At the back of a robot joint's motor, this cover encloses the brake and carries the electronics. Datum: its foot on the end shield, where an 85.94 mm spigot stands 2 mm high; M4 threads lie below on a 104 circle at 60, 180 and 300°. Brake (84 mm across) and encoder ring fill the first 27 mm. Behind them a hollow shaft turns in a 20 x 32 x 7 bearing, whose rear face is 37 mm up. Encoder heads sit on both sides of the wall, 23.5 mm from the axis at 180°, with M2 screws 5 mm either side and a lead between. A circuit board stands on M2.5 pillars, on a 66 circle at 90, 215 and 325°. Motor and brake leads come up at 0°, 42.5 mm out, with three 3 mm cores just outside the motor. It all sits in a 122 mm bore; 60 a year.

The bearing must line up with the motor's axis, so I turn the locating bore and the bearing seat on one part: a cup in 6061, 114.5 mm across and 37 mm high. Its 86 mm bore drops over the spigot and clears the brake by 1 mm all round.

The end wall starts at 28 mm, 1 mm behind the encoder ring, and is 9 mm thick. That gives the bearing a 7 mm deep press seat and a 2 mm lip to stop against, and it gives the M2.5 pillars enough thread. Both encoder heads share one pair of 2.4 mm through holes, so a single pair of screws clamps them, with a third hole for the lead.

In the 122 mm bore there are less than 4 mm beside the cover, a tight squeeze for the 3 mm cores, and the motor's lead comes up inside the cover's outline. A 12 mm wide slot, milled from 39.5 mm radius outwards over the full height, lets them all pass. Three long M4 screws run through the rim.

The part in CadQuery (millimetres):

```python
"""Large brake cover. Z starts at the joint's running gap, far in front: the foot, the brief's datum, lies at z = 127 and the rear face at z = 164."""

import math
import cadquery as cq

CLEAR = {2: 2.4, 4: 4.5}
LEAD_IN = 0.5
BEARING_OUTSIDE, BEARING_WIDTH = 32, 7  # 6804
BEARING_FIT = 0.012
SHIELD_T = 8
READ_HEAD = (7, 16, 4)

# The joint module, along z from the running gap back to its board
body = 115  # gear and motor across
gear_z = 52
tie_screw = 4
stator = 94
stator_l = 50
journal = 30
brake = 84
brake_l = 20
board_circle = 66

stator_z = gear_z + 14
shield_z = stator_z + stator_l + 5
brake_z = shield_z + SHIELD_T
encoder_z = brake_z + brake_l + 1.5
wall_z = encoder_z + 4.5
cover_z = wall_z + BEARING_WIDTH + 2
cover_circle = (body + stator - 1) / 2
encoder = journal + 9
head_x = -encoder / 2 - 0.5 - READ_HEAD[0] / 2
lead_x = stator / 2 - 4.5

BOARD_POSTS = (90, 215, 325)
COVER_SCREWS = (60, 180, 300)


def circle(d, angles):
    return [(d / 2 * math.cos(math.radians(a)), d / 2 * math.sin(math.radians(a))) for a in angles]


r, seat, z = body / 2 - 0.25, (BEARING_OUTSIDE - BEARING_FIT) / 2, brake_z - 2

cover = (
    cq.Workplane("XY", origin=(0, 0, z))
    .circle(r)
    .extrude(cover_z - z)
    .faces("<Z").workplane()
    .hole(brake + 2, wall_z - z)
    .faces(">Z").workplane()
    .cboreHole(2 * (seat - 2), 2 * seat, cover_z - wall_z - 2)
)
cover = cover.faces(">Z").edges().chamfer(LEAD_IN)
cover = cover.faces("<Z").edges(cq.selectors.RadiusNthSelector(0)).chamfer(LEAD_IN)
cover = cover.faces("<Z").edges(cq.selectors.RadiusNthSelector(-1)).chamfer(0.3)

cover = (
    cover.faces(">Z").workplane(origin=(0, 0, cover_z))
    .pushPoints(circle(cover_circle, COVER_SCREWS))
    .hole(CLEAR[tie_screw])
    .faces(">Z").workplane(origin=(0, 0, cover_z))
    .pushPoints(circle(board_circle, BOARD_POSTS))
    .hole(2.5)
    .faces(">Z").workplane(origin=(0, 0, cover_z))
    .pushPoints([(head_x, y) for y in (-5, 0, 5)])
    .hole(CLEAR[2])
)

# way for the leads
leads = (
    cq.Workplane("XY", origin=(0, 0, z))
    .center((lead_x - 3 + body) / 2, 0)
    .slot2D(body - (lead_x - 3), 12)
    .extrude(cover_z - z)
)

result = cover.cut(leads)
```
